- Shows the driver that a trailer coupling is locked, and blocks its release handle until it is swung aside by hand.
- It hangs on a 10 mm pin, between two cast cheeks, in a slot about 14.5 mm wide at the pin and 12.5 mm at its top.
- Datum: the pin's axis; y forward, z up.
- The handle is a 12 mm rod at right angles to the slot, centred at y = 26.4, z = −32. A second 12 mm rod lies on it, centred at z = −20, and ends 6 mm short of the slot.
- The flap must fall in front of that end by its own weight, and come clear of both rods when lifted.
- The plate's underside is at z = 33; beside the inner cheek a casting fillet brings it down to about 31.6.
- The outer cheek ends near y = 14. A careless pull on the handle: 400 N.
- Gloves, ice, mud, salt.
- One per coupling, 4,000 a year.

Most of the weight lies forward of the pin, so the flap falls shut without a spring. Its end covers y = 19 to 38 and z = −8 to −26: the whole end of the upper rod. It comes to rest on the handle. Swung up 69°, it clears both rods and stops against the plate.

It is 12 mm thick, which still fits the slot where it narrows, and the cheek backs it. A 400 N pull, some 20 mm past that support, gives 8,000 / (18 × 12²/6) = 19 MPa.

A finger stands 15 mm further out than the flap, for a gloved hand to lift and for the driver to see. With the handle pulled out, it rides on the rod.

The shape has two thicknesses and a round hub, so it is investment cast in steel. Only the 10.3 mm bore is drilled, loose enough to swing when dirty. Tumbling and zinc finish it. Ice can still hold it up, which a cold test must show.

The model, in CadQuery:

```python
"""Lock indicator, drawn lying on its side: x here is the brief's y (forward), y is its z (up), and -z points outward. The origin is on the pin's axis."""

import cadquery as cq

FLAP_T = 12
FLAP_HUB = 11
FLAP_BORE = 10.3
FLAP = [(0, 9), (-4, -8), (19, -26), (38, -26), (38, -8)]  # from its pin; it falls in front of the upper rod and keeps the handle in
FINGER, FINGER_L = [(14, -14), (14, -30), (34, -30), (34, -14)], 27  # this part stands out to be lifted, and rides on the upper rod


def flap_plate(thickness):
    """The flap's outline with its rounded corners, down from z = 0."""
    return (
        cq.Workplane("XY")
        .polyline(FLAP).close()
        .extrude(-thickness)
        .edges("|Z").edges("<Y").edges("<X").fillet(4)
        .edges("|Z and >X").fillet(6)
    )


def indicator_casting():
    hub = cq.Workplane("XY").circle(FLAP_HUB).extrude(-FLAP_T)
    finger = (
        cq.Workplane("XY")
        .polyline(FINGER).close()
        .extrude(-FINGER_L)
        .edges("|Z").fillet(3)
        .intersect(flap_plate(FINGER_L))
    )
    return flap_plate(FLAP_T).union(hub).union(finger)


result = (
    indicator_casting()
    .faces(">Z").workplane(origin=(0, 0, 0))
    .hole(FLAP_BORE)
)
```
